At the foot of a crusher's 45° feed slope, stone drops over an edge onto the rotor, and that edge has to be renewable. The part's centre line is at y 243 from the foot's front edge and z 962 above its underside, parallel to the shaft. Two seat faces at right angles, one square to the slope and one along it, each lie 35 mm from that line and run the full 1480 mm between the walls. The part goes in sideways through 80 mm square openings that reach from 740 to 805 mm on each side of the centre plane, where covers close them. In each opening two M16 set screws, 782.5 mm from the centre plane, press it on both seat faces. Lumps of up to 300 mm, some 73 kg, slide onto it at about 3 m/s. 100 machines a year need one each.

Only one edge wears at a time, so a square section is worth having: drawn out, turned and put back, it offers four edges before it is scrap. The seat faces at 35 mm make it 70 mm square, and it passes the 80 mm openings with 5 mm to spare all round.

The seat backs it over the whole width between the walls, so the lumps press on it rather than bend it. Hardness can come first, and I take 450 HB wear steel. The section is used as rolled, with 9 mm corners.

A length of 1606 mm leaves 2 mm to each cover, enough for plain sawn ends. It weighs about 61 kg and will be packed in with fines, so each end has an M20 thread 40 mm deep for a puller. Sawing and tapping are all the work there is.

The part in build123d (millimetres):

```python
"""Lip bar. Here z runs along the bar, parallel to the shaft, and the origin is the middle of its centre line."""

from build123d import *

WALL = 20
WALL_IN = 740
WALL_OUT = WALL_IN + WALL
PULLER = 20
PULLER_TAP = 40
PITCH = {5: 0.8, 12: 1.75, 16: 2, 20: 2.5, 24: 3, 36: 4, 48: 5}
LIP_BAR = 70
LIP_CORNER = 9
LIP_PLAY = 2  # from each sawn end of the bar to its cover
COVER_BLOCK = 45


def box(u0, u1, v0, v1, radius=0):
    return [(u0, v0, radius), (u1, v0, radius), (u1, v1, radius), (u0, v1, radius)]


def centred(w, h, radius=0, at=(0, 0)):
    return box(at[0] - w / 2, at[0] + w / 2, at[1] - h / 2, at[1] + h / 2, radius)


LIP_L = 2 * (WALL_OUT + COVER_BLOCK - LIP_PLAY)


def outline(corners):
    """A face through corners (u, v) or (u, v, radius)."""
    points = [c[:2] for c in corners]
    if sum(a[0] * b[1] - b[0] * a[1] for a, b in zip(points, points[1:] + points[:1])) < 0:
        points.reverse()
    with BuildSketch() as face:
        Polygon(*points, align=None)
        for u, v, *radius in corners:
            if any(radius):
                fillet(face.vertices().sort_by_distance((u, v, 0))[0], radius[0])
    return face.sketch


def spun(profile):
    """A turned piece about z, from its half section (r, z)."""
    section = outline(profile)
    with BuildPart() as piece:
        with BuildSketch(Plane.XZ):
            add(section)
        revolve(axis=Axis.Z)
    return piece.part


def prism(section, length):
    """One section along z, centred on z = 0."""
    face = outline(section)
    with BuildPart() as piece:
        extrude(face, amount=length / 2, both=True)
    return piece.part


def tap_drill_depth(d, depth):
    return depth + 3 * PITCH[d]


def tapped_hole(d, depth):
    """The room of a blind thread under z = 0, with the rest of its drilled hole."""
    core, floor = (d - PITCH[d]) / 2, tap_drill_depth(d, depth)
    return spun([(0, 0), (d / 2, 0), (d / 2, -depth), (core, -depth), (core, -floor), (0, -floor)])


bar = prism(centred(LIP_BAR, LIP_BAR, LIP_CORNER), LIP_L)
length = LIP_L

tap = tapped_hole(PULLER, PULLER_TAP)
with BuildPart() as piece:
    add(bar)
    with Locations(*[Plane((0, 0, s * length / 2), z_dir=(0, 0, s)) for s in (-1, 1)]):
        add(tap, mode=Mode.SUBTRACT)

result = piece.part
```
